This part carries a 57 mm motor, with the drive on its shaft, on three pillars in a bench vortex mixer. From the centre of the motor's top face, with angles counter-clockwise from the right, the motor has a 25 mm pilot and four M4 holes on a 38.9 mm circle from 45°, the pillars' M4 holes lie level with that face at 42 mm radius and 90, 210 and 330°, a rubber boot's steel ring (68 mm inside, 78 mm outside, 14 mm lugs over the pillars) stands on top, and a weight of 27 mm radius turns 7 mm above. Removing the cup can pull the motor up with 50 N, spills run down outside the boot, and tugs on the phase and Hall leads, which leave the motor's side at 260° and 280°, must not reach it; we need 3,000 a year, for 5 to 40 °C.

Motor face and pillars are level, so a flat plate joins them without bends. It is laser cut from DC01 steel, which needs no tooling, and zinc plated against splashes.

The plate is 2.5 mm thick. A crooked pull can put about the whole 50 N on one lug, 22.5 mm out from the motor's screw circle. Even a lone 14 mm strip would see 50 x 22.5 / 14.6 mm³ = 77 MPa, which DC01 bears without bending for good. Motor screw heads 3.1 mm high then end 1.4 mm under the turning weight.

I use a full 78 mm disc instead of three arms. It backs the boot's ring all round and closes the boot from below, and spills drip off 10.5 mm outside the motor. A 25.3 mm bore centres the motor on its pilot.

Two ears at 250° and 290° take cable ties, one for the phase leads and one for the Hall leads. Their 4 mm holes sit at 43 mm radius, where the boot's ring leaves them open.

CAD program (build123d, mm):

```python
"""Motor bracket."""

from math import cos, radians, sin
from build123d import *

PILLAR_R = 42
MOTOR_PCD = 38.9
PILOT_D = 25
BRACKET_R, BRACKET_T, LUG_W, LUG_ANGLES = 39, 2.5, 14, (90, 210, 330)
TIE_R, TIE_W, TIE_ANGLES = 43, 10, (250, 290)  # ears for the ties of the motor's leads
UP = (Align.CENTER, Align.CENTER, Align.MIN)


def polar(r, angle):
    return r * cos(radians(angle)), r * sin(radians(angle))


def lugged_disc(ears=()):
    """The outline that motor bracket and boot ring share, with ears for cable ties at these angles."""
    with BuildSketch() as disc:
        Circle(BRACKET_R)
        tabs = [(PILLAR_R, LUG_W, 4.5, angle) for angle in LUG_ANGLES] + [(TIE_R, TIE_W, 4, angle) for angle in ears]
        for r, width, _, angle in tabs:
            with Locations(polar(r / 2, angle)):
                SlotCenterToCenter(r, width, rotation=angle)
        fillet([v for v in disc.vertices() if Vector(v).length < BRACKET_R + 0.1], 2)
        for r, _, hole, angle in tabs:
            with Locations(polar(r, angle)):
                Circle(hole / 2, mode=Mode.SUBTRACT)
    return disc.sketch


with BuildPart() as bracket:
    extrude(lugged_disc(TIE_ANGLES), BRACKET_T)
    Cylinder(PILOT_D / 2 + 0.15, BRACKET_T, align=UP, mode=Mode.SUBTRACT)
    with PolarLocations(MOTOR_PCD / 2, 4, 45):
        Cylinder(2.25, BRACKET_T, align=UP, mode=Mode.SUBTRACT)

result = bracket.part
```
